This part holds the three road wheels of one rubber track on a slope mower. Lengths run forward from the rear axle, heights from the axles.

- Axles: 20 mm, at 0, 340 and 679 mm. The end two must slide 12 mm either way to tension the track.
- Wheels: 120 mm in diameter, 30 wide at the rim. Hub, bearings and spacers make a stack 53.6 mm wide that is clamped between the part's two sides.
- Chassis ribs, 5 mm thick, meet one side at 122 and 482 mm, each with a tab 20 high at axle height.
- Tensioner brackets with tabs 5 × 14 mm meet both sides at 50 and 629 mm.
- Room inside the track: 38 mm below the axles, 45 mm beyond the end axles.
- Load on an end wheel: 1.4 kN upward or 500 N sideways.
- Mud, stones and wet grass; left and right tracks need 1000 a year in all.

The wheels need support on both sides and one straight line of axle holes. A channel folded from 4 mm S235 gives both, with every slot laser-cut in the flat. The sides stand 54 mm apart inside, so the clamp bolts draw them in by 0.2 mm each. As the legs are 64 mm deep, the second fold needs a gooseneck punch.

The top web stops 76 mm from each end axle, because the 120 mm wheels stand higher than the channel. A 36 × 112 mm window lets the middle wheel through. Its long edges lie only 5 mm from the bends, inside the die's opening, so the cut-out stays in on small tabs until both folds are made. Beyond the web, each side is a strip 54 mm high. The upward load gives 1400 × 88 / 3888 = 32 MPa there with the axle right out. Sideways, the clamped axle ties the strips together, so each bends in an S. Beside the axle's slot 34 mm of height is left: 250 × 44 / (34 × 4² / 6) = 121 MPa.

Rib slots are cut in both sides, so one beam fits left and right.

The model, in build123d:

```python
"""Track beam. y runs forward and z up from the ground; the rear axle lies at y = -312, z = 94."""

import math
from build123d import *

Z = Vector(0, 0, 1)
PLATE_T = 4
LUG_T = 5
TAB_W, TAB_PLAY = 20, 0.25  # locating tabs and their slots
BEAM_LOW, BEAM_TOP, BEAM_GAP = 66, 130, 54
BEAM_WEB, BEAM_WINDOW = 76, (36, 112)  # the web ends this far from the end axles; window for the middle wheel
OUTRIGGER_YS = (-190, 170)
CARCASS = 20
LUG_H = 14
WHEEL_D = 120
WHEEL_Z, WHEEL_YS = WHEEL_D / 2 + CARCASS + LUG_H, (-312, 28, 367)
AXLE_TRAVEL = 12
AXLE_SLOT = 20.3
CHEEK = BEAM_GAP / 2 + PLATE_T
TENSION_REACH = 50
LUG_TAB = 14


def bent(points, thickness, radius):
    """The section of a bent sheet: one skin runs through the points, the metal lies to its left."""
    points = [Vector(*p) for p in points]
    ways = [(b - a).normalized() for a, b in zip(points, points[1:])]
    lefts = [Z.cross(w) for w in ways]
    edges, ends = [], []
    for shift in (0, thickness):
        here = start = points[0] + lefts[0] * shift
        for p, a, b, m, n in zip(points[1:], ways, ways[1:], lefts, lefts[1:]):
            turn = math.copysign(1, a.cross(b).Z)
            r = radius + (thickness - shift if turn > 0 else shift)
            centre = p + (m + n) * ((shift + turn * r) / (1 + m.dot(n)))
            arc = [centre - v * turn * r for v in (m, (m + n).normalized(), n)]
            edges += [Edge.make_line(here, arc[0]), Edge.make_three_point_arc(*arc)]
            here = arc[2]
        ends.append((start, points[-1] + lefts[-1] * shift))
        edges.append(Edge.make_line(here, ends[-1][1]))
    return Face(Wire(edges + [Edge.make_line(a, b) for a, b in zip(*ends)]))


rear, middle, front = WHEEL_YS
knee = BEAM_TOP - 2 * PLATE_T - 2
with BuildPart() as beam:
    with BuildSketch(Plane.XZ.offset(BEAM_WEB - front)):
        add(bent([(CHEEK, BEAM_LOW), (CHEEK, BEAM_TOP), (-CHEEK, BEAM_TOP), (-CHEEK, BEAM_LOW)], PLATE_T, PLATE_T))
    extrude(amount=front - rear - 2 * BEAM_WEB)
    with BuildSketch(Plane.YZ.offset(-CHEEK), Plane.YZ.offset(CHEEK - PLATE_T)):  # the cheeks fork round the end wheels
        with Locations(((rear + front) / 2, (BEAM_LOW + knee) / 2)):
            SlotCenterToCenter(front - rear + 2 * AXLE_TRAVEL, knee - BEAM_LOW)
    extrude(amount=PLATE_T)
    with BuildSketch(Plane.YZ):
        with Locations((rear, WHEEL_Z), (front, WHEEL_Z)):
            SlotCenterToCenter(2 * AXLE_TRAVEL, AXLE_SLOT)
        with Locations((middle, WHEEL_Z)):
            Circle(AXLE_SLOT / 2)
        with Locations((rear + TENSION_REACH, WHEEL_Z), (front - TENSION_REACH, WHEEL_Z)):
            Rectangle(LUG_T + TAB_PLAY, LUG_TAB + TAB_PLAY)
        with Locations(*[(y, WHEEL_Z) for y in OUTRIGGER_YS]):  # in both cheeks, so that one beam suits both sides
            Rectangle(LUG_T + TAB_PLAY, TAB_W + TAB_PLAY)
    extrude(amount=CHEEK, both=True, mode=Mode.SUBTRACT)
    with BuildSketch(Plane.XY.offset(BEAM_TOP)):
        with Locations((0, middle)):
            RectangleRounded(*BEAM_WINDOW, 5)
    extrude(amount=-PLATE_T, mode=Mode.SUBTRACT)

result = beam.part
```
